- Middle body of a servo motor: holds the stator, joins the two end castings and sheds heat. 20,000 a year.
- Datum: motor axis and front joint face; depths run rearward, angles as seen from behind.
- Stator: twelve separate teeth forming a ring 118.2 mm outside, 51.8 long, front at depth 5.5. They must stay pressed together from cold to 110 °C under 23 N m. A notch 3.2 wide and 2.5 deep at 285° can clock them.
- Front casting: register bore 122, 5.5 deep.
- Rear casting: joint face at depth 63, with a spigot of 119 that reaches 5 forward and carries its own O-ring.
- Four M6 screws from each end, on a 136 circle at 30°, 120°, 210° and 300°, reaching 13 mm in at the front and 15 at the rear.
- Both registers must run true to the stator's bore. The front joint must be sealed against water jets.
- Room: 130 mm square.

The teeth have no other clamp, so the frame has to be a tight ring. A seat of 118 gives 0.2 mm of shrink. Hot, aluminium outgrows steel by 0.12 mm and 0.08 is left. Mean cold hoop stress in the 4 mm wall stays below 0.2 / 118 × 69,000 = 117 MPa.

An extrusion in 6063-T6 suits this: an even wall without pores or draft. Eight ribs carry the screw ports outside the barrel, so the M6 threads stay 6 mm clear of the stator's seat. Grooves in the ribs add some surface.

The piece is sawn and bored, then heated to 160 °C to take the stator. A 3 mm dowel near the rear mouth guides the core in. Only then are both ends turned, because shrinking distorts them. The front spigot carries a groove 1.15 deep, which squeezes a 1.5 mm O-ring by nearly a quarter. The threads are 18 deep, more than either screw needs.

The model, in CadQuery:

```python
"""Frame.

Z runs rearward along the motor's axis from its mounting face, so the front joint face is at Z = 19: take 19 off for the brief's depths. Y is up, X is to the right as seen from behind.
"""

from math import cos, hypot, radians, sin, tan
import cadquery as cq

LEAD_IN = 0.5
SLIP = 0.04  # play of a spigot, off the male diameter
PITCH = {2.5: 0.45, 3: 0.5, 4: 0.7, 5: 0.8, 6: 1}
TAP_DRILL = {2.5: 2.05, 3: 2.5, 4: 3.3, 5: 4.2, 6: 5}
FLANGE_W = 130
TIE_R = 68
TIE_ANGLE = 30
TIE_THREAD = 18
FRAME_Z0, FRAME_Z1, BARREL_R = 19, 82, 63
RIB_AT, RIB_W, RIB_TOP = 33, 12, 64.5
GROOVE_W, GROOVE_PITCH, GROOVE_DEPTH = 3.4, 5.1, 1.5
FRAME_BORE, STATOR_D, PORT_D, PORT_CHAMFER = 116, 118, 4.6, 6.4
FRONT_SPIGOT_D = 122
REAR_SPIGOT_D = 119
SPIGOT_L = 5
CORD_GROOVE_W = 2
CORD_GROOVE_DEPTH = 1.15
CORD_AT = 2.3
DOWEL_HOLE = 2.98
DOWEL_ANGLE = 285
DOWEL_Z = 73
SHEET, SHEETS = 0.35, 148
CORE_Z, CORE_L = 24.5, SHEET * SHEETS


def polar(r, angle):
    return r * cos(radians(angle)), r * sin(radians(angle))


def circle_of(r, count, start=0):
    return [polar(r, start + 360 * k / count) for k in range(count)]


def turned(points):
    """A round piece about Z from its half section (r, z)."""
    return cq.Workplane("XZ").polyline(points).close().revolve(360, (0, 0), (0, 1))


def drilled_depth(d, thread):
    return thread + 3 * PITCH[d]


def tapped_hole(d, thread, mouth_d, way):
    """A blind thread with its drilled core and chamfered mouth; way is +1 if it opens to the rear."""
    r, end = TAP_DRILL[d] / 2, drilled_depth(d, thread)
    half = [
        (0, 0),
        (mouth_d / 2, 0),
        (d / 2, (mouth_d - d) / 2),
        (d / 2, thread),
        (r, thread),
        (r, end),
        (0, end + r / tan(radians(70))),
    ]
    return turned([(x, -way * z) for x, z in half])


def spigot_path(d, root, way):
    """A spigot from its tip to its root; way is +1 if it points to the rear."""
    r, tip = (d - SLIP) / 2, root + way * SPIGOT_L
    return [(r - LEAD_IN, tip), (r, tip - way * LEAD_IN), (r, root)]


def cord_groove(d, root, way):
    z = root + way * CORD_AT
    r0, r1 = d / 2 - CORD_GROOVE_DEPTH, d / 2
    z0, z1 = z - CORD_GROOVE_W / 2, z + CORD_GROOVE_W / 2
    return turned([(r0, z0), (r1, z0), (r1, z1), (r0, z1)])


FRONT_SPIGOT_END = FRAME_Z0 - SPIGOT_L
REAR_SPIGOT_END = FRAME_Z1 - SPIGOT_L
FRAME_L = FRAME_Z1 - FRONT_SPIGOT_END
FRAME_REGISTER_PATH = [(REAR_SPIGOT_D / 2 + LEAD_IN, FRAME_Z1), (REAR_SPIGOT_D / 2, FRAME_Z1 - 2 * LEAD_IN), (REAR_SPIGOT_D / 2, REAR_SPIGOT_END)]
FRAME_BORE_PATH = [(STATOR_D / 2, CORE_Z + CORE_L), (STATOR_D / 2, CORE_Z), (FRAME_BORE / 2 - 1, CORE_Z)]


def at_barrel(edge):
    """Where a rib's side meets the barrel."""
    c = edge.Center()
    return abs(hypot(c.x, c.y) - BARREL_R) < 0.01 and min(abs(c.x), abs(c.y)) > 1


def at_rib_top(edge):
    c = edge.Center()
    return abs(max(abs(c.x), abs(c.y)) - RIB_TOP) < 0.01


def frame_extrusion():
    """The extruded section: barrel, eight grooved ribs, a screw port in each."""
    base = cq.Workplane("XY", origin=(0, 0, FRONT_SPIGOT_END))
    bars = base.pushPoints([(-RIB_AT, 0), (RIB_AT, 0)]).rect(RIB_W, 2 * RIB_TOP).extrude(FRAME_L)
    grooves = (
        base.pushPoints([
            (side * RIB_AT + k * GROOVE_PITCH / 2, end * RIB_TOP)
            for side in (1, -1) for k in (1, -1) for end in (1, -1)
        ])
        .rect(GROOVE_W, 2 * GROOVE_DEPTH)
        .extrude(FRAME_L)
        .edges("|Z")
        .fillet(0.6)
    )
    ports = circle_of(TIE_R, 4, TIE_ANGLE) + circle_of(TIE_R, 4, -TIE_ANGLE)
    return (
        base.circle(BARREL_R)
        .extrude(FRAME_L)
        .union(bars)
        .union(bars.rotate((0, 0, 0), (0, 0, 1), 90))
        .edges("|Z").filter(at_barrel).fillet(1)
        .cut(grooves)
        .cut(grooves.rotate((0, 0, 0), (0, 0, 1), 90))
        .edges("|Z").filter(at_rib_top).fillet(0.5)
        .cut(base.circle(FRAME_BORE / 2).extrude(FRAME_L))
        .cut(base.pushPoints(ports).circle(PORT_D / 2).extrude(FRAME_L))
    )


frame = frame_extrusion()

# Front spigot with its O-ring groove, the rear housing's register and the stator's seat
frame = (
    frame
    .cut(turned([*spigot_path(FRONT_SPIGOT_D, FRAME_Z0, -1), (FLANGE_W, FRAME_Z0), (FLANGE_W, FRONT_SPIGOT_END)]))
    .cut(cord_groove(FRONT_SPIGOT_D, FRAME_Z0, -1))
    .cut(turned([(0, FRAME_Z1), *FRAME_REGISTER_PATH, *FRAME_BORE_PATH, (0, CORE_Z)]))
)

for z, way in ((FRAME_Z0, -1), (FRAME_Z1, 1)):
    hole = tapped_hole(6, TIE_THREAD, PORT_CHAMFER, way)
    for x, y in circle_of(TIE_R, 4, TIE_ANGLE):
        frame = frame.cut(hole.translate((x, y, z)))

dowel_plane = cq.Plane(origin=(0, 0, DOWEL_Z), xDir=(0, 0, 1), normal=(*polar(1, DOWEL_ANGLE), 0))
frame = frame.cut(cq.Workplane(dowel_plane).circle(DOWEL_HOLE / 2).extrude(BARREL_R + 1))

result = frame
```
